A keyboard tray slides out from under a desk, and this is its front edge. The tray is 1174 mm wide; its 12 mm board has its top flush with the top of this piece, which is the datum. The desk's underside is 27 mm above it and a fixed deck 53 mm below. Side rails butt on the back at both ends and carry the tray there. A user may rest 150 N of forearms near the middle, and must be able to pull the tray out by hand. When stowed, a transport catch turns across the front of the left end, 2 mm away, and a removable cover comes to 28 mm. 150 a year.

The piece stiffens the board's front edge and gives the hand a hold. I rout it from 18 mm birch plywood, 48 mm high, which leaves 5 mm over the deck. It is painted, with glue faces masked.

A rebate behind the top edge, 12 high and 6 deep, takes the board's edge, so the glue joint doesn't carry the load alone.

Fingers can't enter a 5 mm gap. Two reliefs in the lower edge, 130 wide and 20 high, open it to 25 mm, and nothing stands forward to foul the catch. They are centred 394 mm either side of the middle, where bending is lower. At a relief's inner end 28 mm of height is left: 75 N × 258 mm gives about 11 MPa, modest for birch plywood. The front edges are rounded to 2 mm and the reliefs' corners to 8.

The part in FreeCAD (millimetres):

```python
"""Tray lip, lying on its back: y = 0 is the top edge, the datum, and z runs from the back face to the front."""

import FreeCAD as App
import Part
from FreeCAD import Vector

PLY, BOARD, PLANK, THICK = 9, 12, 18, 25  # birch plywood
SKIN = 1.5  # the case's walls lie this far inside its overall width, at each side
HOUSING = 3
EASE = 2  # rounded edges
WIDTH = 1280
OUTER = WIDTH / 2 - SKIN
INNER = OUTER - PLY
CLEAT_T = THICK - 2
SLIDE_T = 19.5
TRAY_W = 2 * (INNER - CLEAT_T - SLIDE_T)
TRAY_H = 48
RELIEF_X, RELIEF_W, RELIEF_H = 394, 130, 20
SIDES = (-1, 1)

reliefs = [
    Part.makeBox(
        RELIEF_W,
        2 * RELIEF_H,
        PLANK,
        Vector(s * RELIEF_X - RELIEF_W / 2, -TRAY_H - RELIEF_H, 0),
    )
    for s in SIDES
]
rebate = Part.makeBox(TRAY_W, BOARD, 2 * HOUSING, Vector(-TRAY_W / 2, -BOARD, 0))

lip = Part.makeBox(TRAY_W, TRAY_H, PLANK, Vector(-TRAY_W / 2, -TRAY_H, 0))
for relief in reliefs:
    lip = lip.cut(relief)

corners = [
    e
    for e in lip.Edges
    if e.BoundBox.ZLength > PLANK - 0.1 and abs(e.CenterOfMass.x) < TRAY_W / 2 - 0.1
]
lip = lip.makeFillet(8, corners)

front = [e for e in lip.Edges if e.BoundBox.ZMin > PLANK - 0.1]
lip = lip.makeFillet(EASE, front)

lip = lip.cut(rebate)

result = lip
Part.show(result)
```
